- Two pieces a year are needed, one for each aircraft.
- The piece stiffens the front of a removable upper body shell and locates it on the fixed lower half.
- Datum: the body's axis, with x sideways, y aft from the nose and z up, in mm. The shells part at z = 0.
- A fixed frame's rear face stands at y = 114, and the piece lies against it.
- The shell's inside radius is 197.4 at y = 114 and 199.4 at y = 118.
- Two pegs, 6 in diameter, sit at x = ±147, z = 13. They stay with this piece and enter the frame ahead of it.
- To open, the shell slides aft and then lifts.
- Load: at 35 m/s, suction of about 170 N on the whole shell, shared by these two pegs and two rear screws.

This piece must hold the shell's curve and put two pegs in the right place. Both are matters of outline, so it is laser-cut from 4 mm birch plywood.

The arch is a half ring of 197.2 outside radius and 16 mm width. The radius suits the tighter front face. Behind it the shell widens, and glue fills the wedge, which grows to about 2 mm.

At each end the ring broadens into a foot that reaches in to x = 132 and up to z = 26. This leaves 12 to 13 mm of wood from the peg's centre to the upper and lower edges. The middle between the feet is open, because no load crosses there.

The peg holes are 6.1, a close fit for gluing. Each peg carries about 170 / 4 = 43 N, or 43 / (6 × 4) = 1.8 MPa on the wood. The lower edge stops 0.3 above the parting plane, so that the arch can't hold the shell open.

The model, in OpenSCAD:

```openscad
/*
Front arch, drawn flat: x is sideways, y is up (the brief's z), and z runs forward from mid-thickness, at the brief's y = 116.

In body_radius and frame_radius, y is the brief's, aft from the nose.
*/

$fn = 360;

PLY = 4;
GLUE = 0.15;
BODY_R = 235;
BODY_LENGTH = 1080;
NOSE_LENGTH = 300;
WAIST_Y = 620;
NOSE_FULLNESS = 2.35;
SHELL = 1.2;
NOSE_FRAME_Y = 112;
ARCH = 16;
LID_PEG = [147, 13];
PEG_D = 6;
SEAM = 0.3;

// The body's radius at y, inset under its skin.
function body_radius(y, inset = 0) =
    y < NOSE_LENGTH
        ? (BODY_R - inset) * pow(1 - pow((NOSE_LENGTH - y) / (NOSE_LENGTH - inset), NOSE_FULLNESS), 1 / NOSE_FULLNESS)
        : (BODY_R - inset) * sqrt(1 - pow(max(y - WAIST_Y, 0) / (BODY_LENGTH - WAIST_Y - inset), 2));

function frame_radius(y, gap = GLUE) =
    min([for (d = [-PLY / 2, PLY / 2]) body_radius(y + d, SHELL + gap)]);

// The upper half of a ring with bars across it, each from one height to another.
module half_ring(r, width, bars = [], cut_at = 0) {
    intersection() {
        circle(r);
        translate([-r - 1, cut_at])
            square([2 * r + 2, r + 1]);
        union() {
            difference() {
                circle(r + 1);
                circle(r - width);
            }
            for (bar = bars)
                translate([-r - 1, bar[0]])
                    square([2 * r + 2, bar[1] - bar[0]]);
        }
    }
}

r = frame_radius(NOSE_FRAME_Y + PLY);

linear_extrude(PLY, center = true)
    difference() {
        half_ring(r, ARCH, [[0, 2 * LID_PEG[1]]], SEAM);
        square([2 * LID_PEG[0] - 30, 80], center = true);
        for (hand = [1, -1])
            translate([hand * LID_PEG[0], LID_PEG[1]])
                circle(d = PEG_D + 0.1);
    }
```
